Two upright plates guide a lifting ram between them. Something must join them behind the ram, and hold its sensors. Datum: the centre line and the plates' foot; x to the right, z up.

- The plates are 30 mm thick, with outer faces at x = ±129.5; the piece lies against their rear edges.
- A deck meets its rear face from z = 500.5 to 529.5, and is welded to it.
- In a hard stop the guide blocks push the plates sideways at z = 77 with up to 220 kN, by estimate.
- Three M18 x 1 switches look forward at x = 10, z = 240, 290 and 340.
- A grease distributor is fixed behind with two M6 screws at x = -65 and -25, z = 395. Two 4 mm lines pass forward on each side, near z = 265.
- Dusty hall. 20 a year.

Seen from above, the two uprights are the flanges of a beam, and this piece is its web. It is a 259 mm wide plate, flush with their outer faces, in 20 mm S355. The weakest line runs through the two grease holes: 220 kN / ((259 - 44) x 20) = 51 MPa in shear.

It is 549.5 mm high, from the foot to 20 mm above the deck, so the deck can be welded to it from above and below.

The same plate saves separate sensor brackets. The switches screw into M18 x 1 threads, 20 mm long, and are set by turning and locked with a nut. The distributor has two tapped M6 holes. The grease lines pass through 22 mm holes at x = ±80, large enough for a grommet that keeps the lines off the cut edge. The outline and the larger openings are laser-cut, and the threads are tapped afterwards.

The part in build123d (millimetres):

```python
"""Tower back. y runs up from its foot; the face toward the ram is on top."""

from types import SimpleNamespace
from build123d import *

SKIM = 0.5  # ground off a face


def grid(a, b, x=0, y=0):
    """The corners of a rectangle a x b about (x, y)."""
    return [(x + i * a / 2, y + j * b / 2) for i in (-1, 1) for j in (-1, 1)]


def pair(a, y=0, x=0):
    return [(x - a / 2, y), (x + a / 2, y)]


X_SEAT = (3790, 70, 22)
END_DECK = (830, 375, 20)
END_DECK_Z = 3130
GIRDER = (100, 200, 10, 15)
FOOT = (190, 220, 20)  # dowelled to the deck once the bridge is square
Y_SEAT = (X_SEAT[0], 100, 22)
RAIL_45 = SimpleNamespace(w=45, h=38, waist=33, pitch=52.5, count=61, length=3200, screw=(12, 40), sink=(20, 17),  # roller guide with long blocks
                          top=60, gap=8, flange=(120, 22), body=86, over_caps=187, steel=140, holes=grid(80, 100), block_screw=(12, 40))
END_DECK_TOP = END_DECK_Z + END_DECK[2]
FOOT_Z = END_DECK_TOP - SKIM
GIRDER_Z = FOOT_Z + FOOT[2] - SKIM
GIRDER_TOP = GIRDER_Z + GIRDER[1]
Y_RAIL_Z = GIRDER_TOP + Y_SEAT[2] - SKIM
DECK = (580, 1120, 30)
TOWER_T = 30
TOWER_BACK_T = 20
TOWER_Z = (2950, 3545)
BLOCK_SLOT = 4
DISTRIBUTOR_AT = (-45, 3345)
DISTRIBUTOR_SCREW = (6, 35)
DISTRIBUTOR_SCREWS = pair(40)
TOWER_GREASE_HOLES = pair(160, 3215)
RAM = (80, 200, 10, 15)
RAIL_35 = SimpleNamespace(w=34, h=30.2, waist=25, pitch=40, count=66, length=2660, screw=(8, 30), sink=(14, 12),  # roller guide; a stop puts 110 kN on a block
                          top=48, gap=6.5, flange=(100, 18), body=70, over_caps=151.5, steel=106.5, holes=grid(62, 82), block_screw=(10, 35))
Z_SEAT = (RAIL_35.length, 60, 16)
DECK_Z = Y_RAIL_Z + RAIL_45.top
DECK_TOP = DECK_Z + DECK[2] - 2 * SKIM
Z_RAIL_U = RAM[0] / 2 + Z_SEAT[2] - SKIM
TOWER_U = Z_RAIL_U + RAIL_35.top - BLOCK_SLOT
TOWER_OUT = TOWER_U + TOWER_T
SWITCH = (18, 85, 1)  # M18 x 1 inductive switch; of each three, the first is the reference and the others are the limits
Z_SWITCH_U = 10
Z_SWITCH_ZS = (3190, 3240, 3290)
GREASE_HOLE = 22


def holes(d, spots, plane=Plane.XY):
    with Locations(plane), Locations(*spots):
        Hole(d / 2)


u, z = DISTRIBUTOR_AT
with BuildPart() as plate:
    Box(2 * TOWER_OUT, DECK_TOP + TOWER_BACK_T - TOWER_Z[0], TOWER_BACK_T, align=(Align.CENTER, Align.MIN, Align.MIN))
    holes(DISTRIBUTOR_SCREW[0], [(u + a, z + b - TOWER_Z[0]) for a, b in DISTRIBUTOR_SCREWS])
    holes(GREASE_HOLE, [(a, b - TOWER_Z[0]) for a, b in TOWER_GREASE_HOLES])
    holes(SWITCH[0], [(Z_SWITCH_U, height - TOWER_Z[0]) for height in Z_SWITCH_ZS])

result = plate.part
```
